A servo motor's encoder sits in an open-ended room that needs a removable lid, proof against splashed coolant and flush with the motor's end. The ledge it closes against is the datum: around it rises a recess 4 mm deep and 111.9 mm square, with corners clipped to 141.9 mm across. A soft gasket, 2 mm thick, lies on the ledge, with a 7.2 mm eye round each screw, and should be squeezed to 1.3 mm, no further. Countersunk M4 screws enter at four points on a 128 mm circle, on the diagonals. The encoder's wiring stays 1 mm below the datum. The lid must be earthed through its screws. Make 5,000 a year.

The lid has to set the gasket's squeeze itself, because screw torque would not. Four round pads, 7 mm across and 1.3 mm high, therefore stand directly on the ledge. Pads and plate come in one shot as an A380 die casting, with 3° of draft.

The plate is 2.7 mm thick. With the pads that makes 4.0 mm, so the outer face ends flush with the rim. The outline leaves 0.25 mm to the recess at the gasket side, and a little more outside through the draft.

Each screw passes through a pad, where the full 4 mm is available. A 9 mm countersink at 90° is 2.25 mm deep and leaves 1.75 mm under the head, which the plate alone would not. The clamping force goes straight into the ledge without bending the plate. The lid is painted, so the countersinks must be masked to carry the earth; its path through the thread-locked screws is to be tested.

The model, in build123d:

```python
"""Rear cover."""

import functools
import math
from build123d import *

SQUARE = 116
ACROSS_CORNERS = 146
EDGE_R = 1
REAR_SEAM = 214
BODY_LENGTH = 253
STOCK = 0.5
DRAFT_IN = 3
REAR_LENGTH = BODY_LENGTH - REAR_SEAM
REAR_DRAFT = 0.8
COVER_RIM, COVER_SUNK, COVER_CORNER, COVER_PLAY = 1.5, 4, 4, 0.25
COVER_CIRCLE = 128
COVER_PAD_D = 7
GASKET_SET = 1.3
M4_CLEAR = 4.5
M4_SINK = 9
REAR_INSET = (REAR_LENGTH + STOCK) * math.tan(math.radians(REAR_DRAFT))
ON_FLOOR = (Align.CENTER, Align.CENTER, Align.MIN)


def polar(radius, angle):
    return radius * math.cos(math.radians(angle)), radius * math.sin(math.radians(angle))


def lean(depth, draft):
    return depth * math.tan(math.radians(draft))


def quarter_turns(x, y):
    return [(x, y), (-y, x), (-x, -y), (y, -x)]


COVER_SCREWS = quarter_turns(*polar(COVER_CIRCLE / 2, 45))


def octagon(inset=0.0):
    """Corners of the body's outline, drawn in by inset."""
    flat = SQUARE / 2 - inset
    short = (ACROSS_CORNERS / 2 - inset) * math.sqrt(2) - flat
    return [p for pair in zip(quarter_turns(flat, short), quarter_turns(short, flat)) for p in pair]


def outline(z=0.0, inset=0.0, corner=EDGE_R):
    with BuildSketch(Plane.XY.offset(z)) as sketch:
        Polygon(*octagon(inset), align=None)
        fillet(sketch.vertices(), corner)
    return sketch.sketch


COVER_INSET = REAR_INSET + COVER_RIM + COVER_PLAY


@functools.cache
def rear_cover_casting():
    # four pads stand on the ledge, at z = 0, and set the gasket's squeeze
    with BuildPart() as casting:
        extrude(outline(GASKET_SET, COVER_INSET, COVER_CORNER), COVER_SUNK - GASKET_SET, taper=DRAFT_IN)
        with Locations(*COVER_SCREWS):
            Cone(COVER_PAD_D / 2, COVER_PAD_D / 2 + lean(GASKET_SET, DRAFT_IN), GASKET_SET, align=ON_FLOOR)
    return casting.part


with BuildPart() as cover:
    add(rear_cover_casting())
    with Locations(*[(x, y, COVER_SUNK) for x, y in COVER_SCREWS]):
        CounterSinkHole(M4_CLEAR / 2, M4_SINK / 2, counter_sink_angle=90)

result = cover.part
```
